This plate is the core of a small racing quadcopter: four 4 mm arms are clamped flat against its underside, and the electronics bay stands on top. From the aircraft's centre (x left, y aft, mm), the arms' M2 screws come from below at (±32.1, ±16.3) and (±21.7, ±9.0) and must tighten without a hand above; full thrust presses up with about 60 N at each outer one. M2-tapped posts stand at (±28.7, ±22), with the arms' edges reaching under their screws. Circuit-board screws, M2, form a 25.5 mm square. Side walls 1.5 mm thick have 5 mm tabs at (±28.7, ±6.5), two brackets have 2.9 mm pegs at (±22.3, 25.8), and 2.5 mm aerial tubes are tied down near x = ±25.3, y = 0. A receiver of 10.6 x 18 mm below the centre needs its wires led up, and a battery 35 mm wide starts at y = 25.5 and passes this level. 1,500 a year.

The plate has to be stiff, thin and full of holes, so I rout it from 1.5 mm carbon-epoxy sheet.

- **Arm screws:** eight 3.4 mm holes take press nuts. The nuts stay in the plate, so an arm is changed from below with one key. Rounded lugs carry the outer four, where the 60 N acts.
- **Post screws:** these are countersunk from below, 4.2 mm across. A raised head would hold the arm's edge off the plate.
- **Rear edge:** it is cut back to y = 25.5 over a width of 37.6 mm, which passes the 35 mm battery. The ears left on each side reach y = 29.5 and hold the 3.1 mm peg holes.
- **Centre:** a 17 x 30 mm window lets the receiver's wires up and still leaves 3 mm beside the board screws.
- **Walls and tubes:** tab slots are 1.75 mm wide, 0.25 mm over the wall. Pairs of 3.5 x 1.6 mm slots pass the aerial ties.

The part in FreeCAD (millimetres):

```python
"""Middle plate."""

import math
import FreeCAD as App
import Part
from FreeCAD import Vector

PLATE_T = 1.5
M2_CLEAR = 2.2
SINK_D = 4.2  # the heads lie flush
PRESS_NUT_HOLE = 3.4


def four(x, y):
    return [(x, -y), (x, y), (-x, y), (-x, -y)]


MOTOR_X, MOTOR_Y, ARM_ANGLE = 105.2, 67.5, 35
ARM_OUTER_SCREW = 89.2  # from the motor's axis
ARM_INNER_SCREW = 102


def arm_screw(distance):
    return MOTOR_X - distance * math.cos(math.radians(ARM_ANGLE)), MOTOR_Y - distance * math.sin(math.radians(ARM_ANGLE))


ARM_SCREWS = four(*arm_screw(ARM_OUTER_SCREW)) + four(*arm_screw(ARM_INNER_SCREW))
POST_X = 28.7
POST_Y = 22
POSTS = four(POST_X, POST_Y)
STACK_PITCH = 25.5  # the 25.5 mm square of whoop-size boards
STACK = four(STACK_PITCH / 2, STACK_PITCH / 2)
BAY_HALF_W = 31.7
BAY_HALF_L = 25.5
MID_HALF = [(BAY_HALF_W, -BAY_HALF_L, 3), (BAY_HALF_W, -21, 1.3), (38.6, -17, 3.4), (BAY_HALF_W, -10.5, 3),
            (BAY_HALF_W, 10.5, 3), (38.6, 17, 3.4), (BAY_HALF_W, 21, 1.3), (BAY_HALF_W, 24.5, 3),
            (25, 29.5, 3), (18.8, 29.5, 2), (18.8, BAY_HALF_L, 1.2)]
PEG_X = 22.3
PEG_Y = 25.8
PEG_HOLE_D = 3.1
MID_WINDOW, MID_WINDOW_R = (17, 30), 4
TAB_L = 5
LOW_TAB_Y = 6.5
PLAY = 0.25  # of what lies loose between two plates, or in a slot
TAB_SLOT, TAB_SLOT_R = (PLATE_T + PLAY, TAB_L + 1.1), 0.55
AERIAL_TIE_X, AERIAL_TIE_Y, AERIAL_TIE_SLOT = 25.3, 1.75, (3.5, 1.6)


def rounded_outline(corners):
    """A face from corners (x, y, radius)."""
    points = [Vector(x, y, 0) for x, y, _ in corners]
    arcs = []
    for i, (x, y, radius) in enumerate(corners):
        corner = points[i]
        back = (points[i - 1] - corner).normalize()
        ahead = (points[(i + 1) % len(points)] - corner).normalize()
        inward = (back + ahead).normalize()
        half_angle = back.getAngle(ahead) / 2
        setback = radius / math.tan(half_angle)
        middle = corner + inward * (radius / math.sin(half_angle) - radius)
        arcs.append((corner + back * setback, middle, corner + ahead * setback))
    edges = []
    for i, (start, middle, end) in enumerate(arcs):
        edges.append(Part.LineSegment(arcs[i - 1][2], start).toShape())
        edges.append(Part.Arc(start, middle, end).toShape())
    return Part.Face(Part.Wire(edges))


def flipped(corners):
    return [(-x, y, radius) for x, y, radius in reversed(corners)]


def symmetric(half):
    return rounded_outline(half + flipped(half))


def slot(size, radius, x=0, y=0):
    face = rounded_outline([(x + cx, y + cy, radius) for cx, cy in four(size[0] / 2, size[1] / 2)])
    return face.extrude(Vector(0, 0, PLATE_T))


def hole(diameter, x, y):
    return Part.makeCylinder(diameter / 2, PLATE_T + 2, Vector(x, y, -1))


plate = symmetric(MID_HALF).extrude(Vector(0, 0, PLATE_T))

cutouts = [slot(MID_WINDOW, MID_WINDOW_R)]
cutouts += [slot(TAB_SLOT, TAB_SLOT_R, x, y) for x, y in four(POST_X, LOW_TAB_Y)]
cutouts += [slot(AERIAL_TIE_SLOT, TAB_SLOT_R, x, y) for x, y in four(AERIAL_TIE_X, AERIAL_TIE_Y)]
cutouts += [hole(M2_CLEAR, x, y) for x, y in STACK + POSTS]
cutouts += [hole(PEG_HOLE_D, x, PEG_Y) for x in (PEG_X, -PEG_X)]
cutouts += [hole(PRESS_NUT_HOLE, x, y) for x, y in ARM_SCREWS]
plate = plate.cut(cutouts)

# flush underneath, where the arms lie
sinks = [Part.makeCone(SINK_D / 2, 0, SINK_D / 2, Vector(x, y, 0)) for x, y in POSTS]
plate = plate.cut(sinks)

result = plate.removeSplitter()
Part.show(result)
```
